To widen the 617–960 MHz band of an aerial element, a second conductor must lie beside the radiator, in the same plane and coupled to it without contact. The radiator is a flat fork 0.5 mm thick; from the element's centre its arms end at x = 32 and their outer edges are at y = ±41. Both pieces rest on a plastic deck whose edges are at x and y = ±58, with 3 mm locating pegs for this one at (0, ±50.5) and (38, ±37). It carries only its own weight and induced current, in a closed outdoor housing at -40 to +60 °C. Four go into each antenna, 40,000 a year.

Coupling needs a long, narrow gap, so the strip is a U round the open end of the fork. Its inner edges are at x = 34 and y = ±43, 2 mm from the radiator on three sides.

The legs are 15 mm wide and fill the deck to its edge at y = ±58. They run back to x = -10. The cross bar is 8 mm wide.

It is cut from 0.5 mm brass C260 in a compound die and tinned. Being flat, it needs no bends, and all corners have a 2 mm radius.

The four holes are 3.6 mm on 3 mm pegs. That allows for moulding spread and the different growth of plastic and brass, but it also lets the strip shift 0.3 mm, which is 15% of the gap. It must therefore be centred on the radiator before the pegs are closed.

The model, in CadQuery:

```python
"""Edge strip. A U round the radiator's open end, coupled across the gap"""

import cadquery as cq

BRASS = 0.5
PEG_HOLE = 3.6
STRIP_X, STRIP_SPAN, STRIP_W, STRIP_END_W, STRIP_PEGS = (-10, 42), 116, 15, 8, [(x, s * y) for x, y in ((0, 50.5), (38, 37)) for s in (-1, 1)]

opening = cq.Workplane("XY", origin=(STRIP_X[0], 0, 0)).box(
    STRIP_X[1] - STRIP_X[0] - STRIP_END_W, STRIP_SPAN - 2 * STRIP_W, BRASS, centered=(False, True, False)
)

strip = (
    cq.Workplane("XY", origin=(STRIP_X[0], 0, 0))
    .box(STRIP_X[1] - STRIP_X[0], STRIP_SPAN, BRASS, centered=(False, True, False))
    .cut(opening)
    .edges("|Z")
    .fillet(2)
    .faces(">Z")
    .workplane(origin=(0, 0, 0))
    .pushPoints(STRIP_PEGS)
    .hole(PEG_HOLE)
)

result = strip
```
